Please design the fixed half of a lid hinge. It hangs under the deck of a pool robot, and a lid arm swings in it from 0 to 100°.

Take the hinge axis as the datum, with x along it, y rearward and z up. The arm is 4.2 mm thick, centred on x = 0, with a round end of 5 mm radius and a 4.3 mm bore. With the lid shut it points down from the axis, and it swings rearward as the lid opens. The pin is a grooved stainless one, 4 x 12 mm. The deck offers four screw bosses whose faces lie at z = 3, at x = ±14, y = 7 and 19; they are cored for 2.9 mm screws driven from below.

If someone lifts the 11.8 kg robot by its open lid, the arms lever against their stop, and each pin pushes its bracket down with about 150 N. It is wet all season. Two per robot, so 60,000 a year.

A fork supports the pin on both sides of the arm, so the 150 N doesn't twist it. Glass-filled nylon, injection moulded, is stiff enough, and the clearances here leave room for it to swell in water.

The slot is 4.8 mm wide, 0.3 mm clear of the arm on each side, and open at the rear and below where the arm swings. In front a 2.5 mm bridge ties the two cheeks together, 1 mm clear of the arm's round end. Each cheek is 4 mm thick and the pin fills 3.6 mm of it, so it bears on 150 N / (4 x 7.2 mm) = 5.2 MPa. The holes are 3.95 mm, so the pin is held in the cheeks and the arm turns on it.

A 3 mm flange reaches out to the four bosses. The pin lies ahead of them, so the two front screws take more than the pull itself: 150 N x 19 / 12 = 238 N, or 119 N each. The mould parts at the hinge axis, and one slide forms the pin's holes. The cheeks reach 5 mm below the axis, and straight outer faces would drag along the mould over all of that. So they lean in by 1° both ways from the axis, behind the flange's front edge too, which is 0.09 mm over those 5 mm.

The model, in build123d:

```python
"""Hinge bracket. A fork under the deck, on four screws. Origin on the hinge axis"""

import math
from build123d import *

WALL = 3
DRAFT, FINE = 1, 0.6  # degrees; the holes here are straight, so FINE goes unused
SMALL_CLEAR = 3.3
ARM_T = 4.2
BRACKET_X = 14
BRACKET_Y = (7, 19)


def slope(degrees):
    return math.tan(math.radians(degrees))


def oblong(x0, x1, y0, y1, r=0):
    return [(x0, y0, r), (x1, y0, r), (x1, y1, r), (x0, y1, r)]


def flipped(corners):
    return [(-x, *rest) for x, *rest in reversed(corners)]


def grown(corners, by):
    """The corners (x, y, radius) of an outline whose sides move outward."""
    spots = [Vector(c[0], c[1]) for c in corners]
    hand = math.copysign(1, sum(a.cross(b).Z for a, b in zip(spots, spots[1:] + spots[:1])))
    out = []
    for k, corner in enumerate(corners):
        a, b = (spots[k] - spots[k - 1]).normalized(), (spots[(k + 1) % len(spots)] - spots[k]).normalized()
        spot = spots[k] + Vector(a.Y + b.Y, -a.X - b.X) * (hand * by / (1 + a.dot(b)))
        radius = corner[2] if len(corner) > 2 else 0
        out.append((spot.X, spot.Y, radius and max(radius + by * math.copysign(1, a.cross(b).Z * hand), 0.3)))
    return out


def contour(corners, z=0, grow=0):
    """A closed wire of lines and corner arcs."""
    corners = grown(corners, grow)
    spots, bends = [Vector(x, y, z) for x, y, _ in corners], []
    for k, (spot, (_, _, r)) in enumerate(zip(spots, corners)):
        a, b = (spots[k - 1] - spot).normalized(), (spots[(k + 1) % len(spots)] - spot).normalized()
        half = math.radians(a.get_angle(b)) / 2
        reach = r / math.tan(half)
        bends.append((spot + a * reach, spot + (a + b).normalized() * (r / math.sin(half) - r), spot + b * reach) if r else (spot,))
    edges = []
    for bend, after in zip(bends, bends[1:] + bends[:1]):
        edges += [Edge.make_three_point_arc(*bend)] if len(bend) > 1 else []
        edges.append(Edge.make_line(bend[-1], after[0]))
    return Wire(edges)


def prism(corners, z0, z1, draft=DRAFT, grow=0, on=Plane.XY):
    """The outline, extruded from z0 to z1 of a plane and narrowing on its way."""
    if not draft:
        return on * Solid.extrude(Face(contour(corners, z0, grow)), (0, 0, z1 - z0))
    return on * Solid.make_loft([contour(corners, z0, grow), contour(corners, z1, grow - abs(z1 - z0) * slope(draft))], True)


def peg(at, z0, z1, d, draft=FINE, on=Plane.XY):
    """A round boss or core pin, d across at z0 and narrowing toward z1."""
    start, length = Plane((*at, z0), z_dir=(0, 0, z1 - z0)), abs(z1 - z0)
    return on * (Solid.make_cone(d / 2, d / 2 - length * slope(draft), length, start) if draft else Solid.make_cylinder(d / 2, length, start))


def hole(at, z0, z1, d, on=Plane.XY):
    return peg(at, z0, z1, d, 0, on)


x, front, rear, gap = BRACKET_X + 4.5, BRACKET_Y[0] - 4.5, BRACKET_Y[1] + 4.5, ARM_T / 2 + 0.3
half = [(6.4, -8.5), (6.4, front), (x, front, 2), (x, rear, 2), (gap, rear), (gap, -6)]
cheek = [(-9, -5), (12, -5), (rear, 0), (rear, WALL), (7, WALL), (3, 4.6), (-3, 4.6), (-8.5, 0), (-9, 0)]
lean = [(6.5 - 6 * slope(DRAFT), -6), (6.5, 0), (6.5 - 6 * slope(DRAFT), 6)]  # a cheek's outer face behind the flange's front edge, in (x, z), with draft both ways from the parting line
with BuildPart() as bracket:
    add([prism(half + flipped(half), 0, z) for z in (5, -5)])
    add(prism(oblong(-30, 30, front - 0.5, rear + 0.5), 0, WALL, 0) + (prism(cheek, -7, 7, 0, on=Plane.YZ) & prism(lean + flipped(lean), 10, -30, 0, on=Plane.XZ)), mode=Mode.INTERSECT)
    add([hole((0, 0), -8, 8, 3.95, Plane.YZ), *(hole((s * BRACKET_X, y), -1, 4, SMALL_CLEAR) for s in (1, -1) for y in BRACKET_Y)], mode=Mode.SUBTRACT)

result = bracket.part
```
